A reception robot looks out through a horizontal slot in its skirt. The slot has a white lining that has to come out forwards for cleaning, with the skin in place. Two brackets hold the lining under the deck.

Requirements, with the deck's underside and the lining's rear face as datums:
- The deck is a 4 mm aluminium plate, open from above during assembly.
- The lining's rear wall is upright and 4 mm thick. It has one 5.5 mm hole for each bracket, 71 mm below the deck.
- The lining's fixing can be reached only from the front, through the slot.
- Behind the wall there is room for 55 mm along the deck.
- The lining weighs 0.5 kg, shared by two brackets, and is bumped when it is wiped.
- Dry indoor use.
- Make 20 a year.

Nobody can hold a nut behind the lining, so the bracket itself must carry the thread. That settles the sheet: 3 mm of steel gives an M4 screw about four turns, enough for a lining of 0.5 kg. It is laser cut, folded once to a right angle and tapped, which needs no tool of its own at 20 a year.

The leg lies flat against the lining's rear face. Its M4 thread is 71 mm below the deck, and the sheet goes on for 9.5 mm past it. The arm runs under the deck to 41.5 mm behind the lining's rear face, inside the 55 mm of room. It has two M4 threads, 18 and 32 mm from the middle of the leg's sheet, so that screws dropped in from above hold it and it can't turn when the lining's screw is tightened. The strip is 24 mm wide with rounded ends.

CAD program (CadQuery, mm):

```python
"""Slot bracket."""

import cadquery as cq

SLOT_Z = 148
SLOT_HEIGHT = 22
SLOT_BRACKET_W = 24
SLOT_BRACKET_SCREWS = (18, 32)
DECK_Z = 230
BRACKET_T = 3


def make_slot_bracket():
    """Hangs under the deck. The lining is screwed to it through the slot, and comes out forwards with the skin in place.

    Drawn upside down: z = 0 is the deck's underside and z points down. x points forwards from the middle of the leg's sheet,
    so the lining's rear face is at x = BRACKET_T / 2.
    """
    drop = DECK_Z - SLOT_Z - SLOT_HEIGHT / 2
    return (
        angle_strip(SLOT_BRACKET_SCREWS[1] + 8, drop + 8, SLOT_BRACKET_W, BRACKET_T)
        .copyWorkplane(cq.Workplane("XY"))
        .pushPoints([(-x, 0) for x in SLOT_BRACKET_SCREWS])
        .circle(2)
        .cutBlind(BRACKET_T)  # M4
        .copyWorkplane(cq.Workplane("YZ", origin=(-BRACKET_T / 2, 0, drop)))
        .circle(2)
        .cutBlind(BRACKET_T)  # M4
    )


def angle_strip(arm, leg, width, thickness, corner=4):
    """Sheet bent square to an inside radius of one thickness, with rounded ends."""
    half = thickness / 2
    return (
        cq.Workplane("XZ")
        .polyline([
            (-arm, 0),
            (half, 0),
            (half, half + leg),
            (-half, half + leg),
            (-half, thickness),
            (-arm, thickness),
        ])
        .close()
        .extrude(width / 2, both=True)
        .edges(cq.selectors.NearestToPointSelector((half, 0, 0)))
        .fillet(2 * thickness)
        .edges(cq.selectors.NearestToPointSelector((-half, 0, thickness)))
        .fillet(thickness)
        .edges("(<X and |Z) or (>Z and |X)")
        .fillet(corner)
    )


result = make_slot_bracket()
```
